At the back of a servo motor, this housing supports the rear bearing, encloses the encoder and passes the wiring. From its joint with the shell, counting rearward: a steel bearing ring, 57 mm outside, lies from -13.5 to 10.5 mm and carries 335 N; a bearing cap 82 mm across seats at 12 mm with four M4 screws at 35 mm radius, on the diagonals; a sheet cover lies at 35.5 mm on eight M4 screws at (±63, ±28) and (±28, ±63), with a 1 mm gap for its gasket. The shell has a 133 H7 bore, where an O-ring of 130 x 1.5 mm seals the joint, M5 threads at (±65, ±41) and (±41, ±65), a 3 mm dowel at (23.5, -68) that stands out 4 mm, and flutes along its sides, 27 mm above and below the axis. The motor's four mounting bolts, at (±58.3, ±58.3), are reached past the housing's corners. A connector block sits on top, 71.75 mm above the axis, on three M3 screws: one in the middle, 4.5 mm behind the joint, and two at ±32 mm, 29 mm behind it. Its plugs, up to 25 x 12 mm, drop in and are then pushed forward onto sockets near the top, about 50 mm from the axis. An earth screw is needed. Dust must stay out at 110 °C. We need 8,000 a year.

Walls, bosses, hub and web come out of one die, so this is an A380 casting poured round the steel bearing ring. Its sides taper by 3.5 degrees and let it leave the die.

A 4 mm web joins the hub to the outer wall. An arc-shaped slot through it, 18 mm wide at 52 mm radius, lets the plugs reach the sockets. They enter through a window of 48 x 17 mm, milled in the flat top pad.

The outline is an octagon with eight lobes. Each lobe holds a cover screw and rises 1 mm above the rim, so tightening the cover sets the gasket gap and earths the cover on metal. The lobes are cored to avoid thick places.

The joint face, the 132.96 mm spigot and the cap's seat are turned. A 4 mm plate takes the eight M5 screws outside the encoder room. The earth boss is faced level with the cap's seat.

The model, in CadQuery:

```python
"""Rear housing.

z = 0 is its joint with the shell; Z runs rearward and Y up.
SHELL_END_Z and the other places in _Z are counted from the motor's flange face, 130 mm ahead of the joint."""

import math
import cadquery as cq

FRAME = 143.5
HALF = FRAME / 2
PIN_DRAFT = 2
CORE_DRAFT = 3
STOCK = 0.5  # on the machined faces of castings
LEAD_IN = 0.5
NOSE_R = 0.4  # inside corners of turned pieces
TIE_ACROSS, TIE_OUT = 41, 65  # eight screws at each end of the shell
DOWEL_AT = (23.5, -68)
DOWEL_HOLE_D, DOWEL_HOLE_L = 3.2, 5
PITCH = {3: 0.5, 4: 0.7, 5: 0.8, 6: 1, 10: 1.5}
TAP_DRILL = {3: 2.5, 4: 3.3, 5: 4.2, 6: 5, 10: 8.5}
CLEAR = {3: 3.4, 4: 4.5, 5: 5.5, 6: 6.6}
GASKET_GAP = 1
STOP_R = 3.1
SPIGOT_L, SPIGOT_WALL, SPIGOT_PLAY = 6, 3.5, 0.04
GROOVE_W = 2.15
GROOVE_DEPTH = 1.2
GROOVE_FROM = 1.5
SHELL_END_Z = 130
STEP, STEP_R, EDGE_R = 47.5, 10, 3  # the hollow corners clear the mounting bolts
FLUTE_MID = 27
STATOR_BORE_D = 133
REAR_RING_D, REAR_RING_Z, REAR_RING_L = 57, 116.5, 24
KEYING_W, KEYING_DEPTH = 4, 0.8  # the groove that locks a ring in its casting
HOUSING_L, PLATE_T, HOUSING_TAPER = 34.5, 4, 3.5
DIAGONAL, LOBE, LOBE_R = 69.5, 35.5, 7
CREASE_W, CREASE_DEPTH, CREASE_L = 11, 2.5, 27  # the shell's flutes run out here
PAD_DRAFT = 0.8
WEB_Z, WEB_T, CAP_SEAT_Z, CAP_SEAT_D = 135, 4, 142, 82
REAR_HUB_D, REAR_LIP_D = 64, 54
PLUG_SLOT_R, PLUG_SLOT_W, PLUG_SLOT_ARC, PLUG_SLOT_ANGLE = 52, 18, 54, 95  # through the web
WINDOW, WINDOW_Z, WINDOW_R, WINDOW_FLOOR = (48, 17), 150.5, 5, 55
EARTH_R, EARTH_ANGLE, EARTH_BOSS_D = 50, 42, 10
COVER_SCREW_ACROSS, COVER_SCREW_OUT, COVER_THREAD = 28, 63, 10
ROOM_FLAT, ROOM_DIAGONAL, SCREW_BOSS_R, CORED_LEAD = 65.3, 63.3, 5.2, (2.9, 8.5)
SIDE_CORE, TOP_CORE = ((63.5, 29), 4.6, 18), ((29.5, 65.5), 5.5, 21)  # place, diameter, depth
WALL_CORE, PAD_CORE = ((66.8, 17), 3.6, 7), ((5.5, 68.7), 3, 7)
CAP_SCREW_R = 35
BLOCK_SCREWS, BLOCK_THREAD = [(0, 4.5), (-32, 29), (32, 29)], 5.5  # x, z from the block's front face


def tan(degrees):
    return math.tan(math.radians(degrees))


def polar(radius, degrees):
    return radius * math.cos(math.radians(degrees)), radius * math.sin(math.radians(degrees))


def circle_of(radius, count, start=0):
    return [polar(radius, start + 360 * k / count) for k in range(count)]


def twofold(half):
    """The corners (x, y, ...) of the right half, and their mirror image."""
    return [*half, *[(-x, y, *rest) for x, y, *rest in reversed(half)]]


def fourfold(quarter):
    """The corners of the first quadrant, mirrored all round."""
    upper = twofold(quarter)
    return [*upper, *[(x, -y, *rest) for x, y, *rest in reversed(upper)]]


def eightfold(eighth):
    """The same, for corners that are also mirrored about the diagonal."""
    return fourfold([*eighth, *[(y, x, *rest) for x, y, *rest in reversed(eighth)]])


TIE_SCREWS = eightfold([(TIE_OUT, TIE_ACROSS)])
COVER_SCREWS = eightfold([(COVER_SCREW_OUT, COVER_SCREW_ACROSS)])
CAP_SCREWS = circle_of(CAP_SCREW_R, 4, 45)
EARTH_AT = polar(EARTH_R, EARTH_ANGLE)


def level(z):
    return cq.Workplane("XY", origin=(0, 0, z))


def outline(corners):
    """A closed sketch through corners (x, y) or (x, y, radius)."""
    points = [cq.Vector(corner[0], corner[1], 0) for corner in corners]
    sketch = cq.Sketch().face(cq.Wire.makePolygon(points, close=True))
    for x, y, *radius in corners:
        if radius and radius[0]:
            sketch.reset().vertices(cq.selectors.NearestToPointSelector((x, y, 0))).fillet(radius[0])
    return sketch.reset()


def section(corners):
    """A half section through corners (r, z) or (r, z, radius), to be revolved about Z."""
    return cq.Workplane("XZ").placeSketch(outline(corners))


def ring(inside_d, outside_d, z0, z1):
    return section([(inside_d / 2, z0), (outside_d / 2, z0), (outside_d / 2, z1), (inside_d / 2, z1)])


def arc_slot(z, radius, width, middle, arc):
    """The outline of a curved slot at z."""
    start, end = middle - arc / 2, middle + arc / 2
    inner, outer = radius - width / 2, radius + width / 2
    (x0, y0), (dx0, dy0) = polar(radius, start), polar(width / 2, start - 90)
    (x1, y1), (dx1, dy1) = polar(radius, end), polar(width / 2, end + 90)
    return (
        level(z).moveTo(*polar(outer, start))
        .threePointArc(polar(outer, middle), polar(outer, end))
        .threePointArc((x1 + dx1, y1 + dy1), polar(inner, end))
        .threePointArc(polar(inner, middle), polar(inner, start))
        .threePointArc((x0 + dx0, y0 + dy0), polar(outer, start))
        .close()
        .val()
    )


def placed(tool, places):
    """The tool, repeated at places (x, y, z)."""
    return tool.newObject([tool.val().moved(cq.Location(place)) for place in places])


def tipped(tool, degrees):
    """The tool, turned about X."""
    return tool.rotate((0, 0, 0), (1, 0, 0), degrees)


def drill_depth(d, thread):
    """How deep the full tap drill goes under a blind thread."""
    return thread + 2 * PITCH[d]


def blind_hole(d, depth):
    """What a 118 degree drill takes, from z = 0 down."""
    return section([(0, 0), (d / 2, 0), (d / 2, -depth), (0, -depth - d / 2 / tan(59))]).revolve()


def tapped_hole(d, thread):
    return level(0).circle(d / 2).extrude(-thread).union(blind_hole(TAP_DRILL[d], drill_depth(d, thread)))


def core_pin(d, depth):
    """What a pin of the die keeps free, from z = 0 down."""
    pin = cq.Solid.makeCone(d / 2, d / 2 - depth * tan(PIN_DRAFT), depth, cq.Vector(0, 0, 0), cq.Vector(0, 0, -1))
    return cq.Workplane(obj=pin)


def spigot_profile(bore_d, face_z, way):
    """The housing's spigot with its O-ring groove, from the joint face to the tip: corners (r, z)."""
    r, root = (bore_d - SPIGOT_PLAY) / 2, bore_d / 2 - GROOVE_DEPTH
    steps = [(r, 0, NOSE_R), (r, GROOVE_FROM), (root, GROOVE_FROM), (root, GROOVE_FROM + GROOVE_W), (r, GROOVE_FROM + GROOVE_W),
             (r, SPIGOT_L - LEAD_IN), (r - LEAD_IN, SPIGOT_L)]
    return [(radius, face_z + way * along, *rest) for radius, along, *rest in steps]


REAR_KEYING_Z = 9  # along the ring, from its front end


def ring_outside(d, length, keying_z):
    """The outside of a bearing ring, front to rear."""
    r, root = d / 2, d / 2 - KEYING_DEPTH
    return [(r, 0), (r, keying_z), (root, keying_z), (root, keying_z + KEYING_W), (r, keying_z + KEYING_W), (r, length)]


def ring_room(d, length, keying_z, z):
    """The section that a bearing ring keeps free in its casting."""
    return section([(0, z), *[(r, z + along) for r, along in ring_outside(d, length, keying_z)], (0, z + length)])


WEB_FRONT = WEB_Z - SHELL_END_Z
WEB_BACK = WEB_FRONT + WEB_T
CAP_SEAT = CAP_SEAT_Z - SHELL_END_Z
HUB_END = REAR_RING_Z - SHELL_END_Z
COVER_SEAT = HOUSING_L + GASKET_GAP


def lobed_octagon(z):
    """The rear housing's outline at z: eight lobes for the cover screws, joined by flats and diagonals."""
    less = z * tan(HOUSING_TAPER)
    side, lobe, diagonal = HALF - less, LOBE - less, (DIAGONAL - less) * math.sqrt(2)
    return eightfold([(side, lobe, LOBE_R - less), (diagonal - lobe, lobe, 1 + less)])


def between_stops(play):
    """All of the cover face but the corners of its lobes"""
    r = STOP_R + play
    x, y = COVER_SCREW_OUT - r, COVER_SCREW_ACROSS - r
    return eightfold([(HALF, y), (x, y, r), (x, TIE_ACROSS)])


def crease(side, up, proud=2):
    """The wedge in which one flute of the shell runs out."""
    half = CREASE_W / 2 * (1 + proud / CREASE_DEPTH)
    corners = [(side * (HALF - CREASE_DEPTH), up * FLUTE_MID), (side * (HALF + proud), up * FLUTE_MID - half), (side * (HALF + proud), up * FLUTE_MID + half)]
    rise = CREASE_DEPTH / CREASE_L - tan(HOUSING_TAPER)
    wire = level(-STOCK).polyline(corners).close().val()
    return cq.Solid.extrudeLinear(wire, [], cq.Vector(side * rise, 0, 1) * (CREASE_L + 3))


def encoder_room():
    """Follows the outline round the bosses of the cover screws; the cap's seat stands on its floor"""
    back, seat = HOUSING_L, CAP_SEAT_D / 2
    boss_x, boss_y = COVER_SCREW_OUT - SCREW_BOSS_R, COVER_SCREW_ACROSS - SCREW_BOSS_R
    corners = eightfold([(ROOM_FLAT, boss_y, 2), (boss_x, boss_y, SCREW_BOSS_R), (boss_x, ROOM_DIAGONAL * math.sqrt(2) - boss_x, 2)])
    return (
        level(back).placeSketch(outline(corners)).extrude(WEB_BACK - back, taper=PIN_DRAFT)
        .cut(section([(0, WEB_BACK), (seat + 0.3, WEB_BACK), (seat, CAP_SEAT + STOCK), (0, CAP_SEAT + STOCK)]).revolve())
        .faces("<Z").edges().fillet(0.8)
    )


def rear_housing_casting():
    tip = -SPIGOT_L - STOCK
    spigot, inside, hub = STATOR_BORE_D / 2 + STOCK, STATOR_BORE_D / 2 - SPIGOT_WALL, REAR_HUB_D / 2
    grown = STOCK * tan(HOUSING_TAPER)
    # body with its stops for the cover, screw plate and connector pad
    housing = level(-STOCK).placeSketch(outline(lobed_octagon(-STOCK))).extrude(COVER_SEAT + STOCK, taper=HOUSING_TAPER)
    housing = housing.cut(level(HOUSING_L).placeSketch(outline(between_stops(0))).extrude(GASKET_GAP))
    plate = fourfold([(HALF + grown, STEP, EDGE_R), (STEP, STEP, STEP_R), (STEP, HALF + grown, EDGE_R)])
    housing = housing.union(level(-STOCK).placeSketch(outline(plate)).extrude(PLATE_T + STOCK, taper=HOUSING_TAPER))
    housing = housing.union(
        level(-STOCK).center(0, HALF + 2 * STOCK - 10).rect(2 * LOBE + 0.2, 20).extrude(HOUSING_L + STOCK, taper=PAD_DRAFT)
    )
    for side, up in fourfold([(1, 1)]):
        housing = housing.cut(crease(side, up))
    # spigot and bearing hub
    housing = housing.union(
        section([(0, HUB_END), (hub + 1, HUB_END), (hub + 1, tip), (spigot, tip), (spigot + 0.2, 0), (0, 0)]).revolve()
    )
    housing = housing.cut(
        section([(hub - 0.2, HUB_END), (inside + 0.6, HUB_END), (inside - 0.3, WEB_FRONT, 0.8), (hub + 0.7, WEB_FRONT, 2)]).revolve()
    )
    # encoder room round the cap's seat
    housing = housing.cut(encoder_room())
    housing = housing.union(cq.Workplane(obj=cq.Solid.makeCone(
        EARTH_BOSS_D / 2 + 0.3, EARTH_BOSS_D / 2, CAP_SEAT + STOCK - WEB_BACK + 1, cq.Vector(*EARTH_AT, WEB_BACK - 1), cq.Vector(0, 0, 1)
    )))
    # the lobes are cored from both ends
    for (place, d, depth), pattern in ((SIDE_CORE, fourfold), (TOP_CORE, fourfold), (WALL_CORE, eightfold), (PAD_CORE, twofold)):
        housing = housing.cut(placed(tipped(core_pin(d, depth), 180), [(x, y, -STOCK) for x, y in pattern([place])]))
    housing = housing.cut(placed(core_pin(*CORED_LEAD), [(x, y, COVER_SEAT) for x, y in COVER_SCREWS]))
    # the plugs reach the stator's sockets through the web
    slot_l = WEB_T + 2
    housing = housing.cut(cq.Solid.makeLoft([
        arc_slot(WEB_FRONT, PLUG_SLOT_R, PLUG_SLOT_W, PLUG_SLOT_ANGLE, PLUG_SLOT_ARC),
        arc_slot(WEB_FRONT + slot_l, PLUG_SLOT_R, PLUG_SLOT_W + 2 * slot_l * tan(CORE_DRAFT), PLUG_SLOT_ANGLE, PLUG_SLOT_ARC),
    ], True))
    lip, ring_end = REAR_LIP_D / 2, HUB_END + REAR_RING_L
    housing = housing.cut(
        section([(0, ring_end), (lip, ring_end), (lip + 0.2, CAP_SEAT + STOCK), (0, CAP_SEAT + STOCK)]).revolve()
    )
    return housing.cut(ring_room(REAR_RING_D, REAR_RING_L, REAR_KEYING_Z, HUB_END).revolve())


housing = rear_housing_casting()
# joint face and spigot
inside = STATOR_BORE_D / 2 - 2 * SPIGOT_WALL
housing = housing.cut(
    section([(FRAME, 0), *spigot_profile(STATOR_BORE_D, 0, -1), (inside, -SPIGOT_L), (inside, HUB_END), (FRAME, HUB_END)]).revolve()
)
# cap seat
housing = housing.cut(ring(0, 2 * EARTH_R + EARTH_BOSS_D + 2, CAP_SEAT, CAP_SEAT + 1).revolve())
# connector pad and its window
pad = cq.Plane(origin=(0, HALF, 0), xDir=(1, 0, 0), normal=(0, 1, 0))
housing = housing.cut(cq.Workplane(pad).rect(FRAME, 3 * HOUSING_L).extrude(2))
housing = housing.cut(
    cq.Workplane(pad).center(0, SHELL_END_Z - WINDOW_Z).rect(*WINDOW).extrude(WINDOW_FLOOR - HALF)
    .edges("|Y").fillet(WINDOW_R)
)
housing = housing.cut(placed(tipped(tapped_hole(3, BLOCK_THREAD), -90), [(x, HALF, z) for x, z in BLOCK_SCREWS]))
# screw and dowel holes
housing = housing.cut(placed(tapped_hole(4, COVER_THREAD), [(x, y, COVER_SEAT) for x, y in COVER_SCREWS]))
housing = housing.cut(level(PLATE_T / 2).pushPoints(TIE_SCREWS).circle(CLEAR[5] / 2).extrude(PLATE_T, both=True))
housing = housing.cut(level(WEB_BACK).pushPoints([*CAP_SCREWS, EARTH_AT]).circle(2).extrude(WEB_T + 1, both=True))
housing = housing.cut(placed(tipped(blind_hole(DOWEL_HOLE_D, DOWEL_HOLE_L), 180), [(*DOWEL_AT, 0)]))

result = housing
```
